Under a research drone hangs a box for one battery, 50 x 155 x 55 mm and 825 g, loaded from the tail by hand. Heights are below the frame plate, y is aft from its centre. Four hook toes, 69.4 mm wide with tops at 82 mm, take the box at y = -91, -49, 53 and 95; it rises 3 mm to pass their beads, under a ceiling at 71 mm. Two M3 screws, 40 mm apart and 80 mm down, then lock it to the last hook's stem, whose front is at y = 98.3; that hook's toe leaves a way 10.6 mm wide at each screw for a lug. The underside must stay above 205 mm and take a payload on M4 screws, 70 x 90 mm apart.

A sonar head slides down over the front on a T-shaped rail, 10 mm wide with a 5 mm neck. Its wires come in through the front wall, 29 mm left of centre, and leave with the power leads through the middle of the roof. A sliding door, 80 mm over its 2 mm tongues, shuts the tail. Inside go a flanged power socket (21 x 10.4 mm, screws 32 mm apart), a 20 mm strap and 5 mm foam pads. A landing loads the box with 105 N. Two a year.

With so many things to hold and two a year, I print it in ABS as one piece, 86 x 232 x 98 mm, or 239 mm long and 117 mm high with its rail and bars. Its underside lies 192 mm below the plate.

Walls are 2 mm, 3.5 mm at the front where the head's rail stands, and 4.5 mm round the sixteen hexagonal vents and at the door's grooves. Four bars, 6 x 7.4 mm, span 70 mm above the roof. At 26 N each, their rounded section (modulus 36 mm³) bends to 26 × 70 / 8 / 36 = 6 MPa. The layers run across them, so that is judged against the weaker bond between layers. Their undersides are rounded, so they slip off the beads and can't perch there.

The pack slides on 1.5 mm runners in a 52 mm lane with a flared mouth. Corner posts and a hood, padded with foam, stop its nose; the strap passes slots beside the runners and holds its tail. The socket sits on a bulkhead just inside the door. Bosses take heat-set M4 inserts for the payload.

CAD program (build123d, mm):

```python
"""Battery box. Z is up from its underside, 192 mm below the frame plate; Y is aft from the plate's centre.

BOOM_Z, BOX_Z, LOCK_Z, INLET_Z and the levels worked out from BOOM_Z and BOX_Z count up from the ground.
"""

from math import radians, tan
from build123d import *

BOOM_Z = 300
FRAME_T = 3
CLAMP_H = 34
LOWER_TOP = BOOM_Z - CLAMP_H / 2
LOWER_BOTTOM = LOWER_TOP - FRAME_T
PLAY = 0.3
BOX_W, BOX_L, BOX_H, BOX_R, BOX_Z = 86, 232, 98, 4, 88
BOX_WALL, BOX_FLOOR, BOX_FRONT = 2, 2, 3.5  # sides, floor and roof, front wall
BOX_RIM, DOOR_FRAME = 4.5, 10  # the sides are thicker round the vents and at the door
VENT_PITCH, VENT_ROWS, VENT_R = 48, (29, 66), 11
SLOT_X, SLOT_Z, SLOT = 29, 40, (11, 40)
LEAD_HOLE_D = 23
PAYLOAD_HOLES, PAYLOAD_INSERT = (70, 90), (5, 6)  # four M4 inserts under the box take the payload
DOOR_T, DOOR_TONGUE, DOOR_GRIP = 5.5, 2, 1.8  # door
DOOR_W, DOOR_H = BOX_W - 2 * BOX_RIM - 2 * PLAY, BOX_H - BOX_FLOOR
DETENT = 0.6  # depth by which the door's and the head's catches engage
DOOR_BUMP_DROP = 8
DOOR_FLANK = 55
CASING_H = 71
CASING_Z = LOWER_BOTTOM - CASING_H
CASING_YS = (-72, 72)
HANDLE_YS, HANDLE_T, HANDLE_GAP, HANDLE_SPAN = (-19, 23), 6, 12, 70
BEAD_CATCH = 3
HANDLE_TOP, TOE_TOP = CASING_Z - BEAD_CATCH - 2 * PLAY, BOX_Z + BOX_H + HANDLE_GAP
LOCK_XS, LOCK_Z, LOCK_LUG = (-20, 20), 200, (10, 11)  # two screws lock the box to its last hook
LOCK_Y = CASING_YS[1] + HANDLE_YS[1] + HANDLE_T / 2 + PLAY
LOCK_INSERT = (4, 4)
RAIL_W, RAIL_NECK, RAIL_T, RAIL_Z = 10, 5, 3, (22, 68)  # the head hooks over this rail
RAIL_RIB_X, RAIL_CRUSH = 4, 0.04  # crush ribs take up the head's play
LEAF, LEAF_BARB_Z = (8, 1.6), 7  # a leaf under the rail holds the head down with 11 N, at a strain of 0.7%
PAD_FITTED = 3.7
BATTERY, BATTERY_Y, PACK_PLAY = (50, 155, 55), 5, 1
STRAP_W, STRAP_T, STRAP_Y = 20, 1.5, 68  # the strap runs across the pack's tail and under the floor
RUNNER_H = 1.5
PACK_Z = BOX_FLOOR + RUNNER_H
PACK_FRONT, PACK_REAR = BATTERY_Y - BATTERY[1] / 2, BATTERY_Y + BATTERY[1] / 2
GUIDE_H, RUNNER_W, HOOD_L, HOOD_GAP = 8, 7, 18, 26  # the pack slides along two guides and under a hood
INLET_Y, INLET_Z, INLET_SCREWS, BULKHEAD = 69, 175.5, 32, (3, 18.5)  # the pack plugs in just inside the door
XT90 = (21, 10.4, 20)
UP = (Align.CENTER, Align.CENTER, Align.MIN)
DOWN = (Align.CENTER, Align.CENTER, Align.MAX)
CUT = Mode.SUBTRACT


def grid(dx, dy, y=0):
    return [(sx * dx / 2, y + sy * dy / 2) for sy in (-1, 1) for sx in (-1, 1)]


AFT = Rot(-90, 0, 0)  # turns Z to +Y


def window(plane, width, height, depth, flare, corner=0):
    """Cuts a window into a wall from outside, with a bevelled mouth."""
    def outline(more):
        with BuildSketch(mode=Mode.PRIVATE) as opening:
            Rectangle(width + 2 * more, height + 2 * more)
            if corner:
                fillet(opening.vertices(), corner + more)
        return plane * opening.sketch

    extrude(outline(flare), -flare, taper=45, mode=CUT)
    extrude(outline(0), -depth, mode=CUT)


FROM_FRONT = (Align.CENTER, Align.MIN, Align.MIN)
VENTS = [((k - 1.5) * VENT_PITCH, z) for k in range(4) for z in VENT_ROWS]
HOOD_Y, HOOD_Z = PACK_FRONT - PAD_FITTED, PACK_Z + BATTERY[2] + PAD_FITTED  # the faces that carry the pack's pads


def door_bump(more=0):
    """Corners of the bump on the door's spring arm: a lead-in of 45 degrees below, and a steeper flank above that holds."""
    edge, y, high = DOOR_W / 2 + DOOR_GRIP, DOOR_H - DOOR_BUMP_DROP, PLAY + DETENT + more
    return [(edge, y - 0.6 - high), (edge + high, y - 0.6), (edge + high, y + 0.6), (edge, y + 0.6 + high / tan(radians(DOOR_FLANK)))]


front, rear, roof = -BOX_L / 2, BOX_L / 2, BOX_H - BOX_FLOOR
inside, opening, lane = BOX_W - 2 * BOX_WALL, BOX_W - 2 * BOX_RIM, BATTERY[0] + 2 * PACK_PLAY
handle_top, handle_h = HANDLE_TOP - BOX_Z, HANDLE_TOP - TOE_TOP
handles = [c + y for c in CASING_YS for y in HANDLE_YS]
with BuildPart() as box:
    with BuildSketch(Plane.YZ) as side:
        with Locations((0, BOX_H / 2)):
            RectangleRounded(BOX_L, BOX_H, BOX_R)
        with Locations(*[(y, BOX_H) for y in handles]):
            Rectangle(HANDLE_T, handle_top - BOX_H, align=(Align.CENTER, Align.MIN))
        fillet(side.vertices().filter_by(lambda v: abs(v.Y - BOX_H) < 0.01 and abs(v.X) < rear - BOX_R - 1), 7)
        fillet(side.vertices().group_by(Axis.Y)[-1], 2.9)
    extrude(amount=BOX_W / 2, both=True)
    fillet([edge for face in box.faces().filter_by(Axis.X) for edge in face.edges()], 2.7)
    # under each handle; its round underside can't perch on the bead
    with BuildSketch(Plane.YZ):
        with Locations((0, BOX_H)):
            Rectangle(BOX_L, HANDLE_GAP + handle_h / 2, align=(Align.CENTER, Align.MIN))
        with Locations(*[(y, handle_top - handle_h / 2) for y in handles]):
            RectangleRounded(HANDLE_T, handle_h, 2.9, mode=CUT)
    extrude(amount=HANDLE_SPAN / 2, both=True, mode=CUT)
    # lugs that the lock screws draw against the last hook
    with Locations(*[(x, LOCK_Y - LOCK_LUG[1], BOX_H) for x in LOCK_XS]):
        Box(*LOCK_LUG, handle_top - BOX_H, align=FROM_FRONT)
    with Locations(*[Pos(x, LOCK_Y, LOCK_Z - BOX_Z) * AFT for x in LOCK_XS]):
        Cylinder(LOCK_INSERT[0] / 2, LOCK_INSERT[1] + 3, align=DOWN, mode=CUT)
    # the room inside
    with BuildSketch(Plane.XZ.offset(DOOR_FRAME - rear)):
        with Locations((0, BOX_H / 2)):
            RectangleRounded(inside, BOX_H - 2 * BOX_FLOOR, 1.5)
    extrude(amount=BOX_L - DOOR_FRAME - BOX_FRONT, mode=CUT)
    with Locations((0, rear - DOOR_FRAME, BOX_FLOOR)):
        Box(opening, DOOR_FRAME, BOX_H - 2 * BOX_FLOOR, align=FROM_FRONT, mode=CUT)
    # the door's slot and grooves, and the notches for its bumps
    with Locations((0, rear - DOOR_T - PLAY, BOX_FLOOR)):
        Box(opening, DOOR_FRAME, BOX_H, align=FROM_FRONT, mode=CUT)
        Box(opening + 2 * DOOR_GRIP, DOOR_TONGUE + 2 * PLAY, BOX_H, align=FROM_FRONT, mode=CUT)
    with BuildSketch(Plane.XZ.offset(DOOR_T + PLAY - rear)):
        for s in (-1, 1):
            Polygon(*[(s * x, BOX_FLOOR + z) for x, z in door_bump(0.1)][::s], align=None)
    extrude(amount=-DOOR_TONGUE - 2 * PLAY, mode=CUT)
    # runners and guides for the pack, with a flared mouth
    with Locations((0, HOOD_Y, BOX_FLOOR)):
        Box(lane + 2 * BOX_WALL, PACK_REAR + 8 - HOOD_Y, GUIDE_H, align=FROM_FRONT)
        Box(lane - 2 * RUNNER_W, BATTERY[1] + 20, GUIDE_H, align=FROM_FRONT, mode=CUT)
    with BuildSketch(Plane.XY.offset(PACK_Z)):
        guide = [(lane / 2, HOOD_Y), (lane / 2, PACK_REAR), (lane / 2 + 1.1, PACK_REAR + 8)]
        Polygon(*guide, *[(-x, y) for x, y in reversed(guide)], align=None)
    extrude(amount=GUIDE_H, mode=CUT)
    # slots for the strap, hard by the runners
    with Locations(*[(s * (BATTERY[0] / 2 + STRAP_T), STRAP_Y) for s in (-1, 1)]):
        Box(2 * STRAP_T, STRAP_W + 2, BOX_FLOOR + GUIDE_H, align=UP, mode=CUT)
    # two corner posts from floor to roof stop the pack's nose, and the hood between them holds it down
    with BuildSketch(Plane.XY.offset(BOX_FLOOR)):
        with Locations((0, HOOD_Y - BOX_WALL)):
            Rectangle(lane + 2 * BOX_WALL, HOOD_L + BOX_WALL, align=(Align.CENTER, Align.MIN))
            Rectangle(HOOD_GAP, 2 * BOX_WALL, align=(Align.CENTER, Align.MIN), mode=CUT)
        with Locations((0, HOOD_Y)):
            Rectangle(lane, HOOD_L, align=(Align.CENTER, Align.MIN), mode=CUT)
    extrude(amount=roof - BOX_FLOOR)
    with Locations((0, HOOD_Y, HOOD_Z)):
        Box(lane, HOOD_L, BOX_WALL, align=FROM_FRONT)
    # bulkhead for the power inlet
    with Locations((0, INLET_Y - BULKHEAD[0], roof - BULKHEAD[1])):
        Box(inside + 1, *BULKHEAD, align=FROM_FRONT)
        Box(XT90[0] + 2 * PLAY, BULKHEAD[0], BULKHEAD[1] - 2, align=FROM_FRONT, mode=CUT)
    with Locations(*[Pos(s * INLET_SCREWS / 2, INLET_Y, INLET_Z - BOX_Z) * AFT for s in (-1, 1)]):
        Cylinder(3.5, 10, align=DOWN)
        Cylinder(2.3 / 2, 9, align=DOWN, mode=CUT)  # pilots for 2.9 screws
    # bosses for the payload's inserts
    with Locations(*[(x, y, BOX_FLOOR) for x, y in grid(*PAYLOAD_HOLES)]):
        Box(inside - PAYLOAD_HOLES[0] + 1, 11, PAYLOAD_INSERT[1] + 3, align=UP)
    with Locations(*grid(*PAYLOAD_HOLES)):
        Cylinder(PAYLOAD_INSERT[0] / 2, PAYLOAD_INSERT[1] + 3, align=UP, mode=CUT)
    for x in (-inside / 2, opening / 2):
        with BuildSketch(Plane.YZ.offset(x)):
            with Locations(*VENTS):
                RegularPolygon(VENT_R + 1.6, 6, rotation=30)
        extrude(amount=BOX_RIM - BOX_WALL)
    with BuildSketch(Plane.YZ.offset(BOX_W / 2)):
        with Locations(*VENTS):
            RegularPolygon(VENT_R, 6, rotation=30)
    vents = extrude(amount=-BOX_RIM, mode=CUT)
    mirror(vents, Plane.YZ, mode=CUT)
    window(Plane((SLOT_X, front, SLOT_Z), (1, 0, 0), (0, -1, 0)), *SLOT, BOX_FRONT, 2, 1.5)
    with Locations((0, 0, BOX_H)):
        CounterSinkHole(LEAD_HOLE_D / 2, LEAD_HOLE_D / 2 + 1, BOX_FLOOR + 1, 90)
    # the head's rail, with its crush ribs and its leaf
    with BuildSketch(Plane.XY.offset(RAIL_Z[0])):
        with Locations((0, front)):
            Rectangle(RAIL_NECK, 2 * RAIL_T, align=(Align.CENTER, Align.MAX))
        with Locations((0, front - RAIL_T)):
            Rectangle(RAIL_W, RAIL_T, align=(Align.CENTER, Align.MAX))
    extrude(amount=RAIL_Z[1] - RAIL_Z[0])
    chamfer(box.edges().filter_by(lambda e: e.center().Y < front - 0.1 and abs(e.center().Z - RAIL_Z[1]) < 0.01), 0.6)
    face, back, rib = front - 2 * RAIL_T, front - RAIL_T, PLAY + RAIL_CRUSH
    with BuildSketch(*[Plane.YZ.offset(s * RAIL_RIB_X) for s in (-1, 1)]):
        Polygon((back + rib, RAIL_Z[0]), (back + rib, RAIL_Z[1] - 6), (back, RAIL_Z[1] - 2), (face, RAIL_Z[1] - 2), (face - rib, RAIL_Z[1] - 6), (face - rib, RAIL_Z[0]), align=None)
    extrude(amount=0.45, both=True)
    with BuildSketch(Plane.YZ):
        tip, z = face - PLAY - DETENT, LEAF_BARB_Z
        Polygon((face + LEAF[1], z - 2), (face + LEAF[1], RAIL_Z[0]), (face, RAIL_Z[0]), (face, z + 4), (tip, z + 1.2), (tip, z + DETENT), (face, z), (face, z - 2), align=None)
    extrude(amount=LEAF[0] / 2, both=True)

result = box.part
```
